An M8 cap screw in the end of a 20 mm axle holds a tugger's drive wheel on, and this part spreads the screw's force onto the hub. The hub's bore is 20 mm with a 0.5 mm chamfer and a 6 mm keyway, and the axle ends 1 mm inside it. The seat lies at the bottom of a dish 12 mm deep and 96 mm wide; the screw's head, 13 mm across and 8 mm high, must not stand out beyond the wheel's face. The screw is tightened to about 8 kN. Wheels run on dry indoor floors, and at two per vehicle 300 are wanted every year.

The dish is 12 mm deep and the screw's head takes 8, so the washer may be 4 mm thick at most. I use all of it.

It bridges from the head's edge, 6.5 mm from the axis, to the hub's chamfer at 10.5 mm. At 8 kN that 4 mm lever bends the ring with 8,000 × 4 / 2π = 5,090 N mm. A washer 34 mm across with a 9 mm hole has a ring 12.5 mm wide. In S235 that takes 235 × 12.5 × 4² / 4 = 11,750 N mm before it dishes, about twice the load.

The 34 mm diameter gives a seat 6.5 mm wide all round the bore, interrupted only by the keyway. Since the axle ends short, the washer presses on the hub and never on the axle.

It is laser-cut from plate, tumbled to take off the burr, and zinc-plated.

CAD program (CadQuery, mm):

```python
"""Wheel washer."""

import cadquery as cq

CLEAR = {2.5: 2.9, 3: 3.4, 4: 4.5, 5: 5.5, 6: 6.6, 8: 9}  # clearance holes, ISO 273 medium
BRACKET_T = 4


def tube(outer, inner, length):
    return cq.Workplane("XY").circle(outer / 2).circle(inner / 2).extrude(length)


def make_wheel_washer():
    return tube(34, CLEAR[8], BRACKET_T)


result = make_wheel_washer()
```
